- Moving face of a motorised axis, 129 x 36 in plan, in a micromanipulator. Whatever the axis carries is clamped to it at any place along its length.
- Datum: middle of the axis at mid-travel; x along the travel, ±10.
- Underneath, at x = −22: a saddle 28 long, with a keyway 12 wide and 2.2 deep, and M2.5 threads at (−32, −3) and (−22, 3).
- A fixed cover lies 0.2 below. Four screw heads, 3.8 across and 2 high, stand on it at x = −49 and 11, y = ±14.8.
- The clamp is a tapped steel strip, 17 wide and 3 thick; the clamped part has a tongue 11.9 wide and 1.5 high.
- Worst load: the plate upright, 19 N about 125 in front of it and 100 to one side.
- The user needs to read the clamp's position to 5 mm.
- Six per station, 1,500 a year.

A T-channel along the whole 129 mm lets the strip clamp anywhere. Its mouth is 12 wide for the tongue, the room behind is 17.5 wide and 3.5 high, and the lips are 2 thick. With 3.5 mm of floor the plate comes to 9 mm. I mill it from 6061 and anodise it black; ticks every 5 mm on both lips make the scale.

Two M2.5 screws hold it through the channel's floor, with sunk heads so the strip slides over them. They shouldn't take the twist of 19 N x 100 mm, about 1.9 N m. A key, 12 wide and 28 long, does that in the saddle's keyway, and squares the next axis as well.

Four grooves below, 2.2 deep, let the cover's screw heads pass over the full travel with 0.4 mm above them. The plate can therefore run just 0.2 over the cover, which catches it if someone leans on the arm.

The model, in FreeCAD:

```python
"""Carriage plate."""

import FreeCAD as App
import Part
from FreeCAD import Vector


def span(size, middle=0):
    return middle - size / 2, middle + size / 2


UP = Vector(0, 0, 1)
DOWN = Vector(0, 0, -1)
CLEAR = {2: 2.4, 2.5: 2.9, 3: 3.4, 4: 4.5, 5: 5.5, 6: 6.6}  # ISO 273 medium
TICK = 0.25  # depth of an engraved tick, a 90 degree vee
MODULE_L = 129
MODULE_W = 36
MODULE_R = 4
PLATE_T = 9
TRAVEL = 20
MOUTH_W, LIP_T, CHANNEL_W, CHANNEL_DEEP = 12, 2, 17.5, 5.5  # the T-channel
SCALE_START, SCALE_STEP, SCALE_TICKS = -55, 5, 23
PLATE_SUNK = 1.6  # button heads lie under the channel's floor
SLIDE_X = -22  # the saddle at mid-travel
SADDLE_L = 28
SADDLE_SCREWS = ((-10, -3), (0, 3))
SADDLE_KEY_W, SADDLE_KEY_H = 12, 2  # the carriage plate's key in the saddle
COVER_SCREWS = [(x, y) for x in (-49, 11) for y in (-14.8, 14.8)]


def block(xs, ys, zs, r=0):
    box = Part.makeBox(xs[1] - xs[0], ys[1] - ys[0], zs[1] - zs[0], Vector(xs[0], ys[0], zs[0]))
    if r:
        upright = [e for e in box.Edges if e.BoundBox.ZLength > (zs[1] - zs[0]) / 2]
        box = box.makeFillet(r, upright)
    return box


def slot(x, y, length, width, height):
    (x0, x1), r = span(length, x), width / 2
    wire = Part.Wire([
        Part.LineSegment(Vector(x0, y - r, 0), Vector(x1, y - r, 0)).toShape(),
        Part.Arc(Vector(x1, y - r, 0), Vector(x1 + r, y, 0), Vector(x1, y + r, 0)).toShape(),
        Part.LineSegment(Vector(x1, y + r, 0), Vector(x0, y + r, 0)).toShape(),
        Part.Arc(Vector(x0, y + r, 0), Vector(x0 - r, y, 0), Vector(x0, y - r, 0)).toShape(),
    ])
    return Part.Face(wire).extrude(UP * height)


def counterbore(spots, way, d, head, sunk, depth):
    cuts = []
    for spot in spots:
        cuts.append(Part.makeCylinder(head / 2, sunk, Vector(*spot), way))
        cuts.append(Part.makeCylinder(CLEAR[d] / 2, depth, Vector(*spot), way))
    return cuts


def engrave(ticks, z):
    """Ticks from point to point in the face at height z."""
    cuts = []
    for a, b in ticks:
        start = Vector(*a, z)
        run = Vector(*b, z) - start
        side = UP.cross(run).normalize()
        corners = [start + side * (u * TICK) + UP * (v * TICK) for u, v in ((-2, 1), (2, 1), (0, -1), (-2, 1))]
        cuts.append(Part.Face(Part.makePolygon(corners)).extrude(run))
    return cuts


def t_channel(xs, y, top):
    """The channel in which the sliders clamp, along x under the face at top."""
    return [block(xs, span(MOUTH_W, y), (top - LIP_T, top)),
            block(xs, span(CHANNEL_W, y), (top - CHANNEL_DEEP, top - LIP_T))]


def scale_ticks():
    """Every 5 mm on both lips, a long one at each centimetre."""
    return [((SCALE_START + k * SCALE_STEP, s * (MOUTH_W / 2 - 0.5)), (SCALE_START + k * SCALE_STEP, s * (MOUTH_W / 2 + (2 if k % 2 else 3.5))))
            for k in range(SCALE_TICKS) for s in (-1, 1)]


plate = block(span(MODULE_L), span(MODULE_W), (0, PLATE_T), MODULE_R)
for channel in t_channel(span(MODULE_L), 0, PLATE_T):
    plate = plate.cut(channel)
plate = plate.cut(engrave(scale_ticks(), PLATE_T))

# the cover's screw heads run in these grooves
plate = plate.cut([slot(x, y, TRAVEL + 1, 4.4, 2.2) for x, y in COVER_SCREWS])

key = block(span(SADDLE_L, SLIDE_X), span(SADDLE_KEY_W), (-SADDLE_KEY_H, 0), 1)  # it squares the next axis, and takes the twist off the screws
plate = plate.fuse(key).removeSplitter()

floor = PLATE_T - CHANNEL_DEEP
screws = [(SLIDE_X + x, y, floor) for x, y in SADDLE_SCREWS]
for tool in counterbore(screws, DOWN, 2.5, 5, PLATE_SUNK, floor + SADDLE_KEY_H):
    plate = plate.cut(tool)

result = plate.removeSplitter()
Part.show(result)
```
